At each end of a walking toy's crankshaft, one piece moves both thigh and shin. Distances are outward from the toy's middle.

1. The shaft ends in a hexagon, 3.0 mm across flats, that stops 16.5 mm out. The bearing sleeve on it ends at 10.1 mm.
2. The thigh has a slot 9.85 mm wide in a wall that ends 13.4 mm out. The slot must be moved 2.0 mm each way.
3. The shin's link has a fork 4.65 mm wide and 2.6 mm thick, centred 23.8 mm out. It must be moved 2.4 mm each way, in step with the thigh.
4. The thigh's shell closes the space 28 mm out. Nearer in than the fork, a strut to the foot passes from 18.8 to 21.0 mm out. Its edge comes within 2.9 mm of the axis of whatever drives the fork.
5. When a child pulls the foot at the end of a stride, the slot presses with 300 N and the fork with 80 N.
6. The same piece should serve both ends of the shaft, where the two stand half a turn apart.
7. 400,000 a year.

Both motions come from one acetal moulding, so they can't get out of step. A 9.6 mm disc, set 2.0 mm off the shaft, runs in the thigh's slot with 0.25 mm of play. It is 3 mm thick, to spread the 300 N along the slot's wall.

Beyond it a 4.4 mm pin, set 2.4 mm off in the same direction, reaches through the fork to 26 mm. The pin is thicker toward its root, where bending grows: 5.8 mm at the hub and 4.9 mm at 18.7 mm out. There 80 N acts 5.1 mm away and makes 36 MPa, against about 65 MPa at yield. The pin can't be much thicker there, as it clears the strut by only about 0.5 mm.

The hexagonal bore is 0.06 mm tight and is pressed on over about 6 mm. Six flats let the piece go on half a turn round, so one mould serves both legs.

Two cored holes, one in the thick root and one down the pin, limit sinking. The mould parts at the back of the disc and opens along the shaft.

CAD program (OpenSCAD, mm):

```openscad
// Double eccentric.

$fn = 96;

BOSS_DRAFT = 0.6;
TIGHT = 0.06;
HIP_THROW = 2.0;
KNEE_THROW = 2.4;
DISC_D = 9.6;
DISC_Z = [10.2, 13.2];
CRANK_PIN_D = 4.4;
CRANK_PIN_ROOT_D = 5.8;
CRANK_PIN_END = 26.0;
CRANK_HUB = [5.5, 17.6];
LINK_Z = 23.8;
LINK_T = 2.6;
STRUT_Z = 19.9;
STRUT_T = 2.2;
CRANKSHAFT_L = 33;
CRANKSHAFT_AF = 3.0;

// A round boss or hole of diameter d at z0; it narrows toward z1 by its draft.
module post(at, d, z0, z1, draft = BOSS_DRAFT) {
    high = abs(z1 - z0);
    translate([at[0], at[1], z0])
        mirror([0, 0, z1 < z0 ? 1 : 0])
            cylinder(h = high, r1 = d / 2, r2 = d / 2 - high * tan(draft));
}

// A solid of revolution about Z from its outline [radius, z], closed to the axis at both ends.
module turned(profile, at = [0, 0]) {
    translate([at[0], at[1], 0])
        rotate_extrude()
            polygon(concat([[0, profile[0][1]]], profile, [[0, profile[len(profile) - 1][1]]]));
}

// A hexagon that is pressed on the crankshaft, with a lead-in at z0.
module hex_bore(z0, z1, lead = 0.3) {
    corner = (CRANKSHAFT_AF - TIGHT) / sqrt(3);
    translate([0, 0, z0 - 1])
        cylinder(h = z1 - z0 + 1, r = corner, $fn = 6);
    turned([[corner + 0.1, z0 - 0.05], [corner - lead - 0.05, z0 + lead + 0.1]]);
}

module double_eccentric() {
    root = CRANK_PIN_ROOT_D / 2;
    r = CRANK_PIN_D / 2;
    difference() {
        union() {
            turned([
                [DISC_D / 2, DISC_Z[0]],
                [DISC_D / 2, DISC_Z[1] - 0.3],
                [DISC_D / 2 - 0.3, DISC_Z[1]]
            ], [HIP_THROW, 0]);
            post([0, 0], CRANK_HUB[0], DISC_Z[1] - 1, CRANK_HUB[1]);
            turned([
                [root + 0.05, DISC_Z[1] - 1],
                [root, CRANK_HUB[1] + 0.1],
                [r + 0.25, STRUT_Z - STRUT_T / 2 - 0.1],
                [r + 0.03, LINK_Z - LINK_T / 2 - 0.4],
                [r, CRANK_PIN_END - 0.7],
                [r - 0.45, CRANK_PIN_END]
            ], [KNEE_THROW, 0]);
        }
        hex_bore(DISC_Z[0], CRANKSHAFT_L / 2);
        post([KNEE_THROW + 1, 0], 1.7, DISC_Z[0] - 1, CRANK_HUB[1] - 1.6, 1);
        post([KNEE_THROW, 0], 1.8, CRANK_PIN_END + 1, CRANK_HUB[1] + 0.6);
    }
}

double_eccentric();
```
